A folding drone arm turns on an upright steel pin, and I need the bush for it. Two of them sit in each arm's hinge lug, one from each end.

The lug is aluminium, 20 mm high and 13.7 mm across, with an 8.00 mm reamed hole. The pin is ground to 5.96 mm. Taking the lug's end face as datum, the next part lies 1 mm beyond it: the pin's 8.96 mm head above, a flat ear with a 6 mm hole below.

Springs press this stack together with 1200 N. The arm swings 130° by hand, and we want about 1.6 N m of friction so that it stays put. In flight it does not turn, but allow 2.75 kN sideways on each bush. It works in rain and dust. We need 1600 a year.

The bush must slide under a steady 1200 N and carry a large sideways load at rest, without relying on oil. Phosphor bronze suits both, and the shape is a simple turning: turned, reamed and parted.

The outside is 8.04 mm, a press fit in the 8.00 mm hole. The 6 mm bore is 0.04 mm wider than the pin, and the press fit takes up about half of that. With its flange the bush is 8 mm long, and 7.6 mm of that bears after the lead-ins. So 2.75 kN gives 2750/(6 x 7.6) = 60 MPa.

The 1 mm flange fills the gap at the lug's end, and at 13 mm across it stays inside the lug. Under the pin's head about 31 mm² bears, at 39 MPa. The two flanges rub at mean radii of about 3.9 and 4.9 mm. With a friction coefficient of 0.15, that makes 1200 x 0.15 x 8.8 mm = 1.6 N m, to be confirmed on a sample.

The part in CadQuery (millimetres):

```python
"""Hinge bush."""

import cadquery as cq

PIN_D = 6
BUSH_D, BUSH_L, BUSH_FLANGE_D, BUSH_FLANGE_T = 8, 7, 13, 1


def bore_of(d, z0, z1, lead=0.3):
    """A bore from z1 down to z0, with a lead-in at each end."""
    return [(d / 2 + lead, z1), (d / 2, z1 - lead), (d / 2, z0 + lead), (d / 2 + lead, z0)]


BUSH_R = (BUSH_D + 0.04) / 2
BUSH_PROFILE = [(BUSH_R - 0.3, -BUSH_L), (BUSH_R, 0.3 - BUSH_L), (BUSH_R, 0), (BUSH_FLANGE_D / 2 - 0.3, 0), (BUSH_FLANGE_D / 2, 0.3), (BUSH_FLANGE_D / 2, BUSH_FLANGE_T)]

result = (
    cq.Workplane("XZ")
    .polyline(BUSH_PROFILE + bore_of(PIN_D, -BUSH_L, BUSH_FLANGE_T, 0.2))
    .close()
    .revolve(360, (0, 0), (0, 1))
)
```
